Stacks of furniture panels weighing up to 1,200 kg are set down on the deck of a transport robot, and this part spreads their weight over the deck's frame, 1,080 × 620 mm outside. The frame's lengthwise rails are 45 mm wide, with their middles 90 and 287.5 mm either side of the centre line; the inner two take M6 screws from above at the middle and 300 mm to either side. A 3 mm rubber mat is glued on top, so nothing may stand proud of the surface; 50 a year, in a dry workshop.

Between the rails the widest clear span is only 152 mm, so stiffness is cheap. With the load spread evenly, 0.021 MPa × 152²/8 on a 15 mm board gives under 2 MPa of bending. The 15 mm is there for point loads and for the screw heads.

Plywood suits this: it is light, it gives the mat a flat face to glue to, and the router cuts it without a special tool. Steel sheet would be heavier for the same stiffness.

At 1,000 × 560 mm it lies 15 mm onto each outer rail and stays inside the frame's edge, where stands could catch it. The corners are rounded to 5 mm.

Six 6.6 mm holes are countersunk at 90° to 13.4 mm, so the M6 heads sit flush. The board is painted.

The model, in FreeCAD:

```python
"""Deck board."""

import FreeCAD as App
import Part
from FreeCAD import Vector

SIDES = (1, -1)
INNER_RAIL_Y = 90
BOARD_L = 1000
BOARD_W = 560
BOARD_T = 15
BOARD_SINK_D = 2.24 * 6  # ISO 10642 M6
BOARD_SCREWS = [(x, side * INNER_RAIL_Y) for x in (-300, 0, 300) for side in SIDES]
CLEAR = {3: 3.4, 4: 4.5, 5: 5.5, 6: 6.6, 8: 9, 10: 11, 12: 13}

board = Part.makeBox(BOARD_L, BOARD_W, BOARD_T, Vector(-BOARD_L / 2, -BOARD_W / 2, 0))
board = board.makeFillet(5, [e for e in board.Edges if e.BoundBox.ZLength > BOARD_T / 2])

# 90 degree countersink: as deep as the radius grows
hole_r = CLEAR[6] / 2
sink_r = BOARD_SINK_D / 2
sink_z = BOARD_T - (sink_r - hole_r)
screw_hole = Part.makeCylinder(hole_r, sink_z).fuse(
    Part.makeCone(hole_r, sink_r, BOARD_T - sink_z, Vector(0, 0, sink_z))
)
board = board.cut([screw_hole.translated(Vector(x, y, 0)) for x, y in BOARD_SCREWS])

result = board.removeSplitter()
Part.show(result)
```
